Design the right side of a steam cleaner's cabinet, which is hosed down after use. The frame behind it has M4 nuts, and a 3 mm foam gasket, squeezed to 2 mm at the screws, goes between.

Datum: the cabinet's front face at deck level; y runs back, z up, in mm. The panel leans in 3.6°.
- It covers the side from the front face to the rear panel's outer face, which is at y 640 on the deck and leans in 3.6°.
- The lid's bevel begins on a line that rises 12° from z 659 at the front.
- Nuts: y 49, 191.5, 334, 476.5 and 619 at z 25; y 22 at z 185, 338 and 491; 18 in from the rear face at z 171, 317, 463 and 609; y 46, 177 and 506, 16 below the lid's line.
- Power socket at y 224, z 82: body 48, four M4 at 58 × 62.
- M4 earth stud at y 501, z 235.
- Two brackets for the coiled supply cable are welded on.
- 120 a year.

The frame gives support on all four edges, so the panel can stay a flat sheet: 1.5 mm DC01, laser-cut with no folds. It is powder-coated after the cable brackets are welded on, so the weld marks are covered too.

The outline follows its neighbours with small gaps: 0.4 mm above the deck, 0.2 mm behind the front face and 1 mm below the lid's line. Sixteen 4.5 mm holes give each M4 screw 0.25 mm of play all round, enough for a folded frame.

The socket's body passes a 49 mm hole, and its four screws come from inside, out of a hirer's reach. The earth stud is pressed into a 4 mm hole.

Screws are about 135 to 168 mm apart all round. The brief's fifteen nuts alone would leave 336 mm between the last two under the lid. The foam would be pressed least there: under a steady push a sheet's bow grows with the fourth power of the span, about 31 times from screws 142.5 mm apart to these, so 0.1 mm there would be 3.1 mm here. The foam's push fades as the sheet gives way, and the two would balance at about 3.1 / (1 + 3.1) = 0.76 mm, which is three quarters of the foam's 1 mm squeeze and too much to trust against jets. So the panel has a sixteenth hole at y 341.5, 16 below the lid's line, which leaves 168 mm on each side. There the bow is only about 1.9 times that at 142.5 mm, or 0.19 mm, and the balance is at 0.19 / (1 + 0.19) = 0.16 mm, so over 0.8 mm of squeeze is left. The lid's designer is asked for an M4 nut behind this hole, and the gasket's for a hole with a 2 mm steel spacer ring, as at the other screws. The panel isn't made before both have agreed, since without that nut the span is still 336 mm. This stretch is still the first place to aim the hose in the jet test.

The model, in build123d:

```python
"""Right panel, where it stands in the cabinet. The origin is on the floor under the middle of the front: the deck is at z 245, and the panel's outer face meets it at x 220."""

from math import cos, radians, sin
from build123d import *

BASE_W = 440
BASE_D = 640
DECK_Z = 245
BASE_T = 2
LEAN = 3.6
LID_SLOPE = 12
SHEET_T = 1.5
GAP = 0.2
LID_EDGE_Y, LID_EDGE_Z = 35, 945
BEVEL_H = 33
BEVEL_REAR = 30
LOW_SCREW_Z = 270
POST_SCREW_Y, POST_SCREW_Z, REAR_SCREW_IN, REAR_SCREW_Z = 22, (430, 583, 736), 18, (416, 562, 708, 854)
SILL_Y, SILL_PITCH, EAVE_SCREW_Y, EAVE_SCREW_IN = 334, 142.5, (46, 177, 341.5, 506), 16  # the screw at 341.5 halves a span of 336
STOP_AT = (100, 789)
BREAKERS_AT = (71, 369)
SOCKET_AT = (224, 327)
STOP_WINDOW = (90, 114, 12, 70, 68, 20, (0,), (64, 62))
BREAKER_WINDOW = (184, 106, 12, 166, 64, 18, (-55, 55), (160, 60))
SOCKET_WINDOW = (80, 88, 6, 72, 54, 11, (0,), (40, 40))
FILTER_WINDOW = (350, 208, 12, 330, 172, 10, (-110, 110), (316, 160))
SOCKET_D = 48
CLEAR = {3: 3.4, 4: 4.5, 5: 5.5, 6: 6.6, 8: 9}
VENT_AT = (-92, 867)
FILTER_WINDOW_Z = 712
FILL_AT = (150, 845)
FILLER_AT = (25, 876)
GAUGE_AT = (-10, 430)
DIAL_AT = (92, 876)
UP, DOWN, LEFTWARD, RIGHTWARD, FORWARD, BACKWARD = (Vector(v) for v in ((0, 0, 1), (0, 0, -1), (-1, 0, 0), (1, 0, 0), (0, -1, 0), (0, 1, 0)))
CUT = Mode.SUBTRACT


def at_x(x):
    return Plane((x, 0, 0), BACKWARD, RIGHTWARD)


def at_y(y):
    return Plane((0, y, 0), RIGHTWARD, FORWARD)


def at_z(z):
    return Plane.XY.offset(z)


def meet(a, b, c):
    """The point that three planes share."""
    (p, u), (q, v), (r, w) = ((plane.z_dir, plane.z_dir.dot(plane.origin)) for plane in (a, b, c))
    return (q.cross(r) * u + r.cross(p) * v + p.cross(q) * w) / p.dot(q.cross(r))


def seat(wall, a, b):
    """The place on a wall where two planes cross it, facing out."""
    return Plane(meet(wall, a, b), wall.x_dir, wall.z_dir).location


def behind(place, depth):
    """The place that deep behind another, facing the other way."""
    return place * Pos(0, 0, -depth) * Rot(180, 0, 0)


def bevel(wall, end, width):
    """The plane of the lid's bevel along one wall."""
    high, low = meet(TOP, wall.offset(-width), end), meet(EAVES, wall, end)
    along = TOP.z_dir.cross(wall.z_dir).normalized()
    return Plane(high, along, (low - high).cross(along))


FRONT = at_y(0)
RIGHT = Plane((BASE_W / 2, 0, DECK_Z), BACKWARD, (cos(radians(LEAN)), 0, sin(radians(LEAN))))
LEFT = Plane((-BASE_W / 2, 0, DECK_Z), FORWARD, (-cos(radians(LEAN)), 0, sin(radians(LEAN))))
REAR = Plane((0, BASE_D, DECK_Z), LEFTWARD, (0, cos(radians(LEAN)), sin(radians(LEAN))))
TOP = Plane((0, LID_EDGE_Y, LID_EDGE_Z), RIGHTWARD, (0, -sin(radians(LID_SLOPE)), cos(radians(LID_SLOPE))))
EAVES = TOP.offset(-BEVEL_H)
SIDES = (RIGHT, LEFT)
REAR_SKIRT = REAR.offset(SHEET_T)
REAR_BEVEL = bevel(REAR_SKIRT, at_x(0), BEVEL_REAR)
POST_SCREWS = [seat(side, at_y(POST_SCREW_Y), at_z(z)) for side in SIDES for z in POST_SCREW_Z]
CORNER_SCREWS = [seat(side, REAR.offset(-REAR_SCREW_IN), at_z(z)) for side in SIDES for z in REAR_SCREW_Z]
SILL_SCREWS = [seat(side, at_y(SILL_Y + k * SILL_PITCH), at_z(LOW_SCREW_Z)) for side in SIDES for k in range(-2, 3)]
EAVE_SCREWS = [seat(side, at_y(y), EAVES.offset(-EAVE_SCREW_IN)) for side in SIDES for y in EAVE_SCREW_Y]
SIDE_SCREWS = [p for side in (1, -1) for p in POST_SCREWS + CORNER_SCREWS + SILL_SCREWS + EAVE_SCREWS if side * p.position.X > 0]
STOP, BREAKERS = (seat(FRONT, at_x(x), at_z(z)) for x, z in (STOP_AT, BREAKERS_AT))
SOCKET = seat(RIGHT, at_y(SOCKET_AT[0]), at_z(SOCKET_AT[1]))
VENT, FILL, FILLER, GAUGE, DIAL, FILTER_HATCH = (seat(REAR, at_x(x), at_z(z)) for x, z in (VENT_AT, FILL_AT, FILLER_AT, GAUGE_AT, DIAL_AT, (0, FILTER_WINDOW_Z)))


def window_holes(window):
    return GridLocations(window[0] - 22, window[1] - 26, 2, 2).locations


WINDOW_SCREWS = [behind(place * p, SHEET_T) for place, window in ((STOP, STOP_WINDOW), (BREAKERS, BREAKER_WINDOW), (SOCKET, SOCKET_WINDOW), (FILTER_HATCH, FILTER_WINDOW))
                 for p in window_holes(window)]
EARTHS = {"Base": Pos(-150, 70, DECK_Z),
          "Front panel": behind(STOP * Pos(0, -48, 0), SHEET_T) * Rot(0, 0, 90),
          "Right panel": behind(seat(RIGHT, at_y(501), at_z(480)), SHEET_T) * Rot(0, 0, 180),
          "Left panel": behind(seat(LEFT, at_y(80), at_z(445)), SHEET_T) * Rot(0, 0, -90),
          "Rear panel": behind(seat(REAR, at_x(60), at_z(415)), SHEET_T) * Rot(0, 0, 180),
          "Lid": behind(seat(REAR_BEVEL, at_x(-90), TOP.offset(-BEVEL_H / 2)), SHEET_T)}
STUDS = {name: place * Pos(0, 0, -(BASE_T if name == "Base" else SHEET_T)) for name, place in EARTHS.items()}


def prism(plane, points, depth, mode=Mode.ADD):
    with BuildSketch(plane) as sketch:
        Polygon(*points, align=None)
    extrude(sketch.sketch, amount=depth, dir=plane.z_dir, mode=mode)


def drill(places, d, depth=8):
    """Holes that reach that far to each side of their places."""
    with Locations(*places):
        Cylinder(d / 2, 2 * depth, mode=CUT)


def corners(face, sides):
    return [meet(face, a, b) for a, b in zip(sides[-1:] + sides, sides)]


def flat(face, sides, t, mode=Mode.ADD):
    """A plate behind a plane, bounded by other planes."""
    points = [face.to_local_coords(p) for p in corners(face, sides)]
    prism(face, [(p.X, p.Y) for p in points], -t, mode)


def on_side(places, side):
    return [p for p in places if p.position.X * side.z_dir.X > 0]


def side_sheet(side):
    flat(side, [at_z(DECK_Z + 2 * GAP), at_y(GAP), EAVES.offset(-1), REAR], SHEET_T)
    drill(on_side(SIDE_SCREWS, side), CLEAR[4])


with BuildPart() as panel:
    side_sheet(RIGHT)
    drill([SOCKET], SOCKET_D + 1)
    drill(WINDOW_SCREWS[8:12], CLEAR[4])
    drill([STUDS["Right panel"]], 4)

result = panel.part
```
